The nose of our robot needs one level support for the scanner, computer and control board. Positions are in mm forward of the lift axis, then sideways from the centreline.

- It stands on four M6 posts at 281 and 408, 62 to each side.
- Scanner foot: M4 at 422, 45 to each side. A tilt spoils the scan.
- Computer: M4 at 331, 7 and 133 left.
- Board posts: M3 at 293 and 367, 17 and 127 right.
- Posts under the front cover: M5 at 420, 128 to each side. People lean on the cover, 400 N on each.

The front panel's inner face is an arc of 533.5 radius about a point 75 behind the lift axis. Above the support, the lift's round sleeve has a radius of 276, and the heads of its screws stand out to 277.8; the support must lift out past them. 300 a year.

Everything bolts on from above, so I use one flat plate of 4.76 mm mild steel, laser-cut and tapped. It needs no bends and no inserts, and an M5 thread gets nearly six turns.

The cover's posts stand 66 mm outside the supports. There 400 N makes 26 N m, about 70 MPa if only 100 mm of the width works. The scanner's foot lies close to the front supports, where the plate moves least.

The outline is 170 x 284 mm. Its corners are rounded by 12 mm: a square front corner would touch the curved panel, and the round one clears it by 2 mm. The middle of the rear edge is cut to a radius of 278 about the lift axis, which leaves 2 mm to the sleeve but only 0.2 mm to the heads of its screws. So the tray, once unscrewed, is moved forward by 1 mm as it is lifted out; the 2 mm at the front panel allow that. The support holes are 6.6 mm, for play on the posts.

CAD program (CadQuery, mm):

```python
"""Front tray. The origin lies on the lift axis, level with the tray's underside; forward is -x and left is -y."""

import cadquery as cq

RAIL_T = 4.76
CLEAR = {3: 3.4, 4: 4.5, 5: 5.5, 6: 6.6, 8: 9, 10: 11}
DIMPLES = [(-420, side * 128) for side in (-1, 1)]
PLATFORM_R = 274
TRAY_X0, TRAY_X1, TRAY_HALF = -440, -270, 142
TRAY_POSTS = [(x, side * 62) for x in (-408, -281) for side in (-1, 1)]
LIDAR_X = -418
LIDAR_FOOT = 45
BOARD_AT = (-330, 72)
BOARD_BOLTS = (74, 110)


def grid_of(dx, dy, centre=(0, 0)):
    return [(centre[0] + i * dx / 2, centre[1] + j * dy / 2) for i in (-1, 1) for j in (-1, 1)]


SIDES = (-1, 1)
LIDAR_SCREWS = [(LIDAR_X - 4, side * LIDAR_FOOT) for side in SIDES]
UNITS = {
    "Servo drive": ((98, 76, 34), [(52, -132, 180), (52, 132, 0), (-52, 132, 0), (-52, -132, 180)]),
    "Brake chopper": ((70, 44, 30), [(92, 20, 90)]),
    "Computer": ((116, 82, 32), [(-331, -70, 90)]),
    "Fuse holder": ((56, 24, 24), [(243, 214, 0)]),
    "Contactor": ((50, 40, 44), [(243, 272, 0)]),
    "Bus block": ((80, 44, 22), [(306, 241, 90)]),
    "Converter": ((72, 48, 24), [(160, 268, 0)]),
    "Safety relay": ((84, 72, 24), [(286, -241, 90)]),
    "Wifi client": ((56, 46, 22), [(190, -266, 0)]),
    "Speaker": ((50, 50, 26), [(-80, -45, 90)]),
}
UNIT_EAR, DRIVE_EAR_X = 10, 24


def own_ears(name):
    """At both ends of a case; only a servo drive, which isn't on this tray, has both on one long side."""
    (length, width, _), _ = UNITS[name]
    return [(way * DRIVE_EAR_X, -(width + UNIT_EAR) / 2) if name == "Servo drive" else (way * (length + UNIT_EAR) / 2, 0) for way in SIDES]


def ears(*names):
    return [
        (cq.Location((x, y, 0), (0, 0, 1), angle) * cq.Location(cq.Vector(*ear))).toTuple()[0][:2]
        for name in names
        for x, y, angle in UNITS[name][1]
        for ear in own_ears(name)
    ]


TRAY_THREADS = {5: DIMPLES, 4: ears("Computer") + LIDAR_SCREWS, 3: grid_of(*BOARD_BOLTS, BOARD_AT)}

tray = (
    cq.Workplane("XY")
    .moveTo(TRAY_X0, 0)
    .box(TRAY_X1 - TRAY_X0, 2 * TRAY_HALF, RAIL_T, centered=(False, True, False))
    .edges("|Z")
    .fillet(12)
    .cut(cq.Workplane("XY").circle(PLATFORM_R + 4).extrude(RAIL_T))  # it lifts out past the sleeve
)
for d, places in {CLEAR[6]: TRAY_POSTS, **TRAY_THREADS}.items():
    tray = tray.cut(cq.Workplane("XY").pushPoints(places).circle(d / 2).extrude(RAIL_T))

result = tray
```
